A square bookcase case needs a back that keeps it from racking and passes the pull of its wall screws, up to 205 N on one, into the case. Measured from the case's centre, it stands in grooves 4.3 mm wide whose floors are at ±354 mm on all four sides; at each corner a solid strip stands in the way, with inner faces at ±344 and a 4 mm bevel between its neighbours' inner faces, which are at ±348. Down the middle it lies on the edge of a divider that takes 3 mm wood screws, and behind it, under the top, lies a 16 mm rail held by a 3.5 mm screw 308 mm above the centre; two 5 mm wall screws pass at the same height, 200 mm to each side. Yearly need: 1,000.

Plywood 4 mm thick fits the grooves with 0.3 mm to spare and, glued in all round, acts as a stiff web against racking. A solid board this size would swell and burst its grooves.

The sheet is 707 mm square, which leaves 0.5 mm to the floor of each groove. A 10 mm notch at every corner clears the strip by 0.5 mm. Its inside corner has a 6 mm radius, which a router cutter can leave, and the strip's bevel makes room for it.

Three countersunk 3.2 mm holes, at the centre and 280 mm above and below it, take the screws into the divider. The rail's screw has a 3.8 mm hole. The wall screws have 6 mm holes, 1 mm over their diameter, and their heads press the sheet against the rail, so the thin plywood isn't bent.

The part in OpenSCAD (millimetres):

```openscad
// Back. Lies on its front face, centred on the origin, with x pointing up the case.

$fn = 96;

WIDTH = 720;
T = 12;
STRIP = 16;
BEVEL = STRIP - T; // of the strip's inner edge, from panel to panel
// the back stands in a groove
BACK_T = 4;
BACK_GROOVE = 6;
BACK_PLAY = 0.5;
NOTCH_R = 6;
DIVIDER_L = WIDTH - 2 * T;
BACK_W = DIVIDER_L + 2 * (BACK_GROOVE - BACK_PLAY);
BACK_NOTCH = BEVEL + BACK_GROOVE;
CLEAR_3 = 3.2;
HEAD_3 = 6;
CLEAR_35 = 3.8;
BACK_SCREWS = [-280, 0, 280]; // through the back into the divider
WALL_HOLE = 6;
WALL_SCREWS = [-200, 200];
WALL_DROP = 40; // the drop below the top gives a driver room
FIXING_Z = DIVIDER_L / 2 - WALL_DROP; // of the wall screws and the rail's own screw, from the middle of the case
EPS = 0.01;

// notches for the corner strips
module notches() {
    for (x = [-1, 1], y = [-1, 1])
        translate([x * BACK_W / 2, y * BACK_W / 2])
            offset(r = NOTCH_R)
                offset(delta = -NOTCH_R)
                    square(2 * BACK_NOTCH, center = true);
}

module hole(d) {
    translate([0, 0, -EPS])
        cylinder(h = BACK_T + 2 * EPS, d = d);
}

// 90 degree countersink, open at the top
module csk_hole(d, head) {
    hole(d);
    translate([0, 0, BACK_T - head / 2])
        cylinder(h = head / 2 + EPS, r1 = 0, r2 = head / 2 + EPS);
}

module back() {
    difference() {
        linear_extrude(BACK_T)
            difference() {
                square(BACK_W, center = true);
                notches();
            }
        for (x = BACK_SCREWS)
            translate([x, 0, 0])
                csk_hole(CLEAR_3, HEAD_3);
        translate([FIXING_Z, 0, 0])
            hole(CLEAR_35);
        for (y = WALL_SCREWS)
            translate([FIXING_Z, y, 0])
                hole(WALL_HOLE);
    }
}

back();
```
